In a ball launcher, a rubber-tyred wheel, 60 by 22 mm, with a hollow 43 mm across and 10 mm deep round its hub, spins at up to 6,000 rpm beside a barrel and is pushed outward with 33 N; this part holds its motor and keeps felt fluff off it. Measure from the wheel's axis at its mid-plane, toward the motor. The motor's face is 15 mm away: a can of 27.7 mm, a 10 mm boss, two M2.5 threads 16 mm apart, and 37 mN m when stalled. The barrel's wall passes 20.5 mm from the axis, where the tyre must reach the ball. The barrel is round, 59 mm outside, and its window for the tyre reaches 19 mm either way from the mid-plane. From 4 mm behind the wheel's axis the barrel bends away from the motor, round a radius of 38 mm. Screw bosses on the barrel, for 2.9 mm tapping screws, end 16 mm from the axis, 24 mm either way along the barrel and 22.5 mm toward the motor. A cover with the wheel's second bearing meets this part at the mid-plane, with screws 9.7 mm outward and 36.2 mm either way. Each launcher has two, so 100,000 a year.

A closed floor between tyre and motor is what keeps the fluff out, so the part is a shallow drum, moulded in ABS and open toward the barrel, where the tyre has to come through. Cut off flat there, it would not keep all the fluff out: the floor ends 15 mm from the mid-plane and the barrel's window 19 mm, so a gap 4 mm high and up to 37 mm long would stay open beside the motor. And as the barrel is round, a flat edge would stand 3 mm or more off it, all along the drum's 51 mm opening. So the floor and the drum's wall run on to the barrel, hollowed to a radius of 29.7 mm, 0.2 mm clear of it, with a lip over the middle 40 mm, between the screw bosses, that reaches 21 mm from the mid-plane. Toward the rear, where the barrel bends away, that still leaves a slit that grows to 2.3 mm; a piece of soft foam 3 mm thick, cut to the shape of the hollow's last 12 mm and stuck there, leaves no more than 1 mm of it.

Inside, it is 65 mm across and 12.5 mm deep: 2.5 mm round the tyre and 1.5 mm under it. The floor is 2.5 mm thick and holds the motor by its boss, which takes the side push, and two screws. A stall puts only 37 / 16 = 2.3 N on each. A collar 4 mm high stands 0.25 mm clear of the can; with five ribs that run from it toward the drum's edge, it stiffens the floor.

Two lugs stand out from the floor, on the motor's side, and meet the barrel's bosses. Two ears take the cover's screws, and a short spigot on each centres the cover, which carries the wheel's far bearing. By themselves the round ears would be too weakly joined to the drum: the neck would be 3.1 mm wide at the rim and 0.9 mm at the top, and a screw driven with 0.5 N m would twist it with about 50 MPa, where ABS bears some 40. So each ear has a web 5 mm wide into the drum's wall, over its full 14 mm; that brings the stress down to 500 / (14 x 5² / 6) = 9 MPa. Everything is symmetrical along the barrel, so the same cup, turned half round, fits the other side, with the foam in the other end of its hollow.

The part in build123d (millimetres):

```python
"""Motor cup. Built rim down; the motor seats on its top."""

import math
from build123d import *

def sin(degrees):
    return math.sin(math.radians(degrees))


def cos(degrees):
    return math.cos(math.radians(degrees))


def tan(degrees):
    return math.tan(math.radians(degrees))


SIDES = (1, -1)  # both ways from the middle
DRAFT, RIB_DRAFT = 1, 0.5
WALL = 2  # of the inner mouldings
RIB = 1.3
PLAY = 0.2  # a side, between mouldings
PILOT = 2.3
CLEAR = 3.2
BOSS_D = 6.2
BORE_R = 27.5
TUBE_R = BORE_R + WALL
WHEEL_X = 50
POD_R, POD_ROOM = 32.5, 12.5
POD_H, HOLLOW_R = POD_ROOM + 2.5, TUBE_R + PLAY  # the hollow fits round the barrel; foam closes its rear end
LIP_L, LIP_END = 40, 21  # between the barrel's screw bosses; past the window, which ends 19 from the mid-plane
EAR_R = 37.5
EAR_TURN = 75
EAR_WEB = 5  # bears the twist when the cover's screws are driven
LUG_X, LUG_Y, LUG_Z, LUG_W, LUG_T = 34, 24, 22.5, 9, 2.5
COVER_RIB_H = 3
MOTOR_D = 27.7
MOTOR_BOSS = 10
MOTOR_SCREWS = 16


def peg(at, way, d, long, draft=0.0):
    """A round boss or pin that starts at a point with the diameter d and widens along its way by the draft."""
    plane = Plane(at, z_dir=way)
    return Solid.make_cone(d / 2, d / 2 + long * tan(draft), long, plane) if draft else Solid.make_cylinder(d / 2, long, plane)


def pilot(at, way, deep, d=PILOT):
    """The drafted hole in which a tapping screw forms its thread."""
    return peg(at, way, d + 0.1, deep, -RIB_DRAFT)


def slab(plane, wide, high, long, draft=0.0, radius=0):
    """A rectangular body that stands on a plane and narrows by the draft."""
    with BuildPart() as body:
        with BuildSketch(plane):
            RectangleRounded(wide, high, radius) if radius else Rectangle(wide, high)
        extrude(amount=long, taper=draft)
    return body.part


def level(x, y, z):
    return Plane((x, y, z), x_dir=(1, 0, 0), z_dir=(0, 0, 1))


EARS = [(EAR_R * cos(EAR_TURN), end * EAR_R * sin(EAR_TURN)) for end in SIDES]

def on_barrel(r, long):
    """A round body on the barrel's axis."""
    return peg((-WHEEL_X, -long / 2, 0), (0, 1, 0), 2 * r, long)


def lip():
    """It runs on from the floor, round the barrel; still solid toward the barrel."""
    with BuildPart() as body:
        add(on_barrel(HOLLOW_R + WALL, LIP_L + 10))
        add(slab(level(-24, 0, POD_ROOM + 1), 9, LIP_L, LIP_END - POD_ROOM - 1, DRAFT), mode=Mode.INTERSECT)
    return body.part


def pod():
    """A drum, still solid, with a lip and two lugs, hollowed to fit the barrel at -x."""
    with BuildPart() as drum:
        add(peg((0, 0, 0), (0, 0, 1), 2 * (POD_R + WALL), POD_H, -DRAFT))
        fillet(drum.faces().sort_by(Axis.Z)[-1].edges(), 1)
        add(lip())
        add(on_barrel(HOLLOW_R, 80), mode=Mode.SUBTRACT)
        face = LUG_X - WHEEL_X
        for y in (-LUG_Y, LUG_Y):
            add(slab(level(face + LUG_T / 2, y, LUG_Z + LUG_W / 2).reverse(), LUG_T - 0.08, LUG_W, LUG_Z + LUG_W / 2 - POD_ROOM - 1, -RIB_DRAFT))
            add(peg((face - 1, y, LUG_Z), (1, 0, 0), CLEAR, LUG_T + 2), mode=Mode.SUBTRACT)
    return drum.part


def pod_room():
    return peg((0, 0, 0), (0, 0, 1), 2 * POD_R, POD_ROOM, -DRAFT)


with BuildPart() as cup:
    add(pod())
    add([peg((x, y, 0), (0, 0, 1), BOSS_D + 0.6, POD_H - 1, -RIB_DRAFT) for x, y in EARS])
    add([slab(Plane(Rot(0, 0, end * EAR_TURN) * Pos(EAR_R - 2.2, 0, 0)), 4.4, EAR_WEB, POD_H - 1, RIB_DRAFT) for end in SIDES])  # webs from the ears into the drum's wall
    add([peg((x, y, 0), (0, 0, -1), 5, 1, -5) for x, y in EARS])  # spigots that centre the cover
    add(peg((0, 0, POD_H), (0, 0, 1), MOTOR_D + 4, 4, -DRAFT))  # collar round the motor
    add([slab(Plane(Pos(0, 0, POD_H - 1) * Rot(0, 0, turn) * Pos(23.5, 0, 0)), 18, RIB, COVER_RIB_H + 1, DRAFT) for turn in (-90, -45, 0, 45, 90)])
    add([pod_room(), peg((0, 0, POD_H), (0, 0, 1), MOTOR_D + 0.5, 4, DRAFT)], mode=Mode.SUBTRACT)
    holes = [peg((0, 0, POD_ROOM), (0, 0, 1), MOTOR_BOSS + 0.1, 3)] + [peg((end * MOTOR_SCREWS / 2, 0, POD_ROOM), (0, 0, 1), 2.8, 3) for end in SIDES]
    add(holes + [pilot((x, y, -1), (0, 0, 1), POD_H - 2) for x, y in EARS], mode=Mode.SUBTRACT)

result = cup.part
```
